Each belt axis of our screw-driving robot ends in a drive block with an open belt pocket. We need a lid for it that also carries the end of the axis's dust cover.

Datum: middle of the block's top edge on the carriage side; x away from the carriage, y across, z up.
- Block top: x 0 to 80, y ±55 mm, with M4 threads 8 deep at x 21.5 and 58.5, y -36, -21 and 35.
- Cover: 2 mm thick, underside at z 4, ending at x -0.5. The underside is flat for 64 mm across, centred; from there the sides slope outward and down to z -4. Two M3 x 6 screws come down through it at x -6, y ±10.
- Carriage: its two wings, 88 mm apart inside, come as near as x -8, or x -1 with the buffers squeezed. Between them, the first 30 mm of the carriage stay 5 mm below the block's top.

Dusty hall, no load beyond the cover. 40 a year.

The lid has to do two things: close the pocket, and reach out under the cover without meeting the carriage. I make it one flat piece of 6061 plate, milled in two set-ups.

The main part matches the block, 80 x 110 mm, and stops at x 0, so the wings still have 1 mm when the buffers are squeezed. Only a tongue goes further, 12 mm out. It is 56 mm wide and passes between the wings with 16 mm on each side. It also stays within the cover's 64 mm flat, with 4 mm on each side, so it doesn't meet the sloping sides.

The cover's underside lies 4 mm above the block, so the lid is 4 mm thick and the cover rests flat on the tongue. The M3 threads go right through it: a 6 mm screw under 2 mm of cover uses all 4 mm and ends flush below. Six 4.5 mm holes take the M4 screws. All corners have a 2 mm radius, the inner ones too, so a small cutter can run round the outline.

The part in FreeCAD (millimetres):

```python
"""Head lid."""

import FreeCAD as App
import Part
from FreeCAD import Vector

UP = Vector(0, 0, 1)


def pm(half, middle=0):
    return (middle - half, middle + half)


CLEAR = {3: 3.4, 4: 4.5, 5: 5.5, 6: 6.6, 8: 9}
MODULE_W = 110
STOP_W = 56
HEAD_L = 80
LID_T, LID_TONGUE = 4, 12
LID_SCREWS = [(x, y) for x in pm(18.5, HEAD_L / 2) for y in (-36, -21, 35)]
COVER_SCREW = 6
COVER_SCREW_Y = pm(10)


def drill(shape, d, way, points, depth):
    """Holes into a face that looks along way."""
    return shape.cut([Part.makeCylinder(d / 2, depth, p, -way) for p in points])


def symmetric(half):
    return [*half, *((-a, b) for a, b in reversed(half))]


outline = [Vector(x, y, 0) for y, x in symmetric([(STOP_W / 2, -LID_TONGUE), (STOP_W / 2, 0), (MODULE_W / 2, 0), (MODULE_W / 2, HEAD_L)])]
lid = Part.Face(Part.makePolygon(outline + outline[:1])).extrude(UP * LID_T)
corners = [e for e in lid.Edges if abs(e.CenterOfMass.z - LID_T / 2) < 1e-6]
lid = lid.makeFillet(2, corners)
lid = drill(lid, CLEAR[4], UP, [Vector(x, y, LID_T) for x, y in LID_SCREWS], LID_T)
lid = drill(lid, 3, UP, [Vector(-COVER_SCREW, y, LID_T) for y in COVER_SCREW_Y], LID_T)

result = lid
Part.show(result)
```
